Under a suction pool cleaner sits a pad that it stands on, and between whose feet the water enters. Measure from the floor and the vertical axis.
- It fixes to a rigid ring-shaped sole: 110 mm outside diameter, 2.5 mm thick, underside at 10 mm. The sole has one notch on the nose side, 12.4 mm wide, reaching in to 51.8 mm radius.
- A soft disc with a 102 mm hole turns on the pad's top at 14.5 mm.
- Ribs under that disc begin at 74 mm radius; stay inside them.
- Openings of at least 1,700 mm² in all, the largest opposite the notch. It must seat only that way round.
- It carries a 1.7 kg cleaner and the pull of suction, and wears on tile and concrete without marking vinyl.
- Replaced by hand. 30,000 a year, plus spares.

This is the wearing piece, and the owner has to change it by hand, so it is a snap-on moulding of TPU: tough against tile, soft on vinyl.

A band surrounds the sole with 0.1 mm of play and stands on seven treads. Between them are seven slots 10 mm high, six of 26 mm and one of 36 mm: 1,920 mm² in all, against the 1,700 asked for.

Lips reach 2.5 mm in over the sole's edge and snap on it. They stand only above the slots, never above a tread, so the mould can reach up through the slots to form their undersides without slides. The disc's hub lies on the lips at 14.5 mm and presses them down on the sole, so that they don't lift off in use.

A 12 mm block enters the sole's notch. It sets the wide slot opposite and keeps the pad from turning with the disc.

The model, in build123d:

```python
"""Foot pad. A band round the foot's sole, on seven treads. A lip over each slot snaps on the sole, and the disc's hub presses the lips down on it."""

from math import radians, tan
from build123d import *

SHUT_OFF = 3
SEAT_Z = 14.5
SOLE_R = 55
SOLE_T = 2.5
PAD_R, BAND_R, TREAD_R, TOE_H, SLOT_H = 66, 59, 52.5, 3.5, 10
PAD_LIP, PAD_PLAY, KEY_W, KEY_R = 2.5, 0.1, 12, 52
SLOTS, SLOT_W, REAR_SLOT_W = 7, 26, 36
FAR = 300


def slope(angle):
    return tan(radians(angle))


def turned(profile):
    """A ring or plug about Z, from (radius, height) points."""
    with BuildPart() as ring:
        with BuildSketch(Plane.XZ):
            with BuildLine():
                Polyline(profile, close=True)
            make_face()
        revolve(axis=Axis.Z)
    return ring.part


def raised(outline, z0, z1, draft=0, true_at=None):
    """A plan outline, drawn up or down from z0 to z1, narrowing by the draft; it has its size at true_at."""
    with BuildPart() as slab:
        with BuildSketch(Plane.XY.offset(z0)):
            with BuildLine():
                Polyline(outline, close=True)
            make_face()
            if true_at is not None:
                offset(amount=abs(true_at - z0) * slope(draft), kind=Kind.INTERSECTION)
        extrude(amount=abs(z1 - z0), dir=(0, 0, z1 - z0), taper=draft)
    return slab.part


PAD_SLOTS = [(k * 360 / SLOTS, SLOT_W if k else REAR_SLOT_W) for k in range(SLOTS)]
PAD_OUTSIDE = [(PAD_R, TOE_H), (BAND_R + 1, TOE_H + 1), (BAND_R, SLOT_H)]
PAD_LIP_Z = SLOT_H + SOLE_T + PAD_PLAY


def pad_key(grow=0):
    """A block at the pad's front, or, grown, its notch in the foot's sole: the pad seats only with its wide slot at the rear."""
    half = KEY_W / 2 + grow
    return raised([(-half, grow - KEY_R), (-half, -SOLE_R - 1), (half, -SOLE_R - 1), (half, grow - KEY_R)], SLOT_H, PAD_LIP_Z + 0.5, SHUT_OFF)


seat, lip = SOLE_R + PAD_PLAY, SOLE_R - PAD_LIP
with BuildPart() as pad:
    add(turned([(TREAD_R, SLOT_H), (TREAD_R + 0.5, 0), (PAD_R - 1.7, 0), (PAD_R - 0.04, 1.5), *PAD_OUTSIDE, (BAND_R - 0.2, SEAT_Z),
                (lip + 1.3, SEAT_Z), (lip, PAD_LIP_Z + 0.7), (lip, PAD_LIP_Z), (seat, PAD_LIP_Z), (seat, SLOT_H)]))
    for turn, width in PAD_SLOTS:
        with BuildSketch(Plane.XZ.rotated((0, 0, 180 + turn))):
            Polygon((-width / 2 - 0.5, -1), (width / 2 + 0.5, -1), (width / 2, SLOT_H), (-width / 2, SLOT_H), align=None)
        extrude(amount=PAD_R + 1, mode=Mode.SUBTRACT)
    with BuildSketch(Plane.XY.offset(SLOT_H + 0.5)):  # no lip stands over a tread
        Circle(seat + 0.05)
        for turn, width in PAD_SLOTS:
            Rectangle(width - 3, FAR, rotation=turn, align=(Align.CENTER, Align.MIN), mode=Mode.SUBTRACT)
    extrude(amount=SEAT_Z - SLOT_H, mode=Mode.SUBTRACT)
    add(pad_key())

result = pad.part
```
